- Closes the battery bay in the belly of a household floor robot. Opened with a screwdriver, perhaps once in the robot's life.
- Datum: robot's centre on the belly face; x sideways, y forward, depth upward into the robot.
- Bay opening: x ±59.5, y 57 to 99. A ledge round it lies 1.8 deep. Its wall stands 0.25 outside an outline that reaches x ±64 from y 55 to 107, then narrows through (±44, 109) to (±21, 119). The door must lie flush with the belly.
- A swivelling caster sits in a round socket, 46.6 across, centred at y 133.5. The door must stay out of it.
- Rear edge: two slots at x ±30, 13 wide, reach back to y 51.5 under a lip 1.75 thick.
- Front edge: two screw bosses at x ±23.5, y 112, for 2.2 mm screws.
- The 0.37 kg battery rests on the door through a foam pad.
- Floor clearance 8 mm; dust and damp.
- 50,000 a year.

The door carries 3.6 N of battery and the push of its soft pad, so a flat ABS plate does, moulded 1.8 mm thick to fill the ledge. It measures 128 by 64 mm, and a round bite in the front edge follows the caster's socket.

Screws at all four corners would double the work, so the rear edge hooks in. Two tabs, 12 mm wide and 1.6 mm thick, sit on the inner face and reach 2.8 mm past the edge, under the lip. The door goes in tilted, tabs first, and swings shut.

At the front, two 2.6 mm holes take the screws. Each has a counterbore 5.2 mm across and 0.8 mm deep, which leaves 1 mm of plastic under the head. The heads therefore stand about 1 mm proud of the belly, which 8 mm of floor clearance allows.

The tabs lie on the inner face and everything else is a straight pull, so the tool needs no slides.

CAD program (build123d, mm):

```python
"""Battery door. Here z runs down toward the floor: the belly face is at z = 91, the door's inner face at z = 89.2."""

from math import atan2, cos, tan
from build123d import *

SIDES = (-1, 1)
CUT = Mode.SUBTRACT
THIN = 1.6
DRAFT = 1.0
BIG, SMALL = 2.9, 2.2  # the two sizes of thread-forming screw
CLEAR = {BIG: 3.3, SMALL: 2.6}
BELLY = 91
BAY_Y = (57, 99)
DOOR = [(64, 55, 5), (64, 107, 6), (44, 109, 25), (21, 119, 0)]
DOOR_T, DOOR_TAB_X = 1.8, 30
DOOR_SCREWS = [(s * 23.5, 112) for s in SIDES]
CASTER_Y = 133.5
SOCKET_R = 23.3


def outline(corners, grow=0.0):
    """A face through corners (x, y, radius), its sides moved outward by grow."""
    points = [Vector(c[0], c[1]) for c in corners]
    radii = [c[2] if len(c) > 2 else 0 for c in corners]
    if sum(a.cross(b).Z for a, b in zip(points, points[1:] + points[:1])) < 0:
        points, radii = points[::-1], radii[::-1]
    ends = []
    for k, (p, r) in enumerate(zip(points, radii)):
        a, b = (p - points[k - 1]).normalized(), (points[(k + 1) % len(points)] - p).normalized()
        turn = atan2(a.cross(b).Z, a.dot(b))
        out = Vector(a.Y + b.Y, -a.X - b.X).normalized()
        p += out * (grow / cos(turn / 2))
        way = 1 if turn > 0 else -1
        r = max(r + way * grow, 0) if r else 0
        reach = r * abs(tan(turn / 2))
        ends.append((p - a * reach, p - out * (way * r * (1 / cos(turn / 2) - 1)), p + b * reach, r))
    edges = []
    for k, (start, middle, end, r) in enumerate(ends):
        edges.append(Edge.make_line(ends[k - 1][2], start))
        if r:
            edges.append(Edge.make_three_point_arc(start, middle, end))
    return Face(Wire(edges))


def whole(half):
    """The corners of a symmetric outline from those of its right half."""
    return half + [(-c[0], *c[1:]) for c in reversed(half)]


def rect(x0, x1, y0, y1, r=0.0, grow=0.0):
    return outline([(x0, y0, r), (x1, y0, r), (x1, y1, r), (x0, y1, r)], grow)


def oblong(size, r=0.0, grow=0.0, at=(0, 0)):
    return rect(at[0] - size[0] / 2, at[0] + size[0] / 2, at[1] - size[1] / 2, at[1] + size[1] / 2, r, grow)


def prism(face, z0, z1, draft=DRAFT):
    """The face at z0, drawn to z1; it narrows on the way, or widens if the draft is negative."""
    solid = Solid.extrude(face.moved(Pos(0, 0, z0)), (0, 0, z1 - z0))
    if not draft:
        return solid
    sides = [f for f in solid.faces() if abs(f.normal_at().Z) < 0.5]
    return solid.draft(sides, Plane((0, 0, z0), z_dir=(0, 0, z1 - z0)), draft)


def both(*solids):
    return [*solids, *(s.mirror(Plane.YZ) for s in solids)]


def door_outline(grow=0.0):
    return outline(whole(DOOR), grow)


with BuildPart() as door:
    with BuildSketch(Plane.XY.offset(BELLY - DOOR_T)):
        add(door_outline())
        with Locations((0, CASTER_Y)):
            Circle(SOCKET_R, mode=CUT)
    extrude(amount=DOOR_T)
    under = BELLY - DOOR_T
    add(both(prism(oblong((12, 6), 1, at=(DOOR_TAB_X, BAY_Y[0] - 1.8)), under, under - THIN)))  # tabs
    with Locations(*[(*at, BELLY) for at in DOOR_SCREWS]):
        CounterBoreHole(CLEAR[SMALL] / 2, 2.6, 0.8)

result = door.part
```
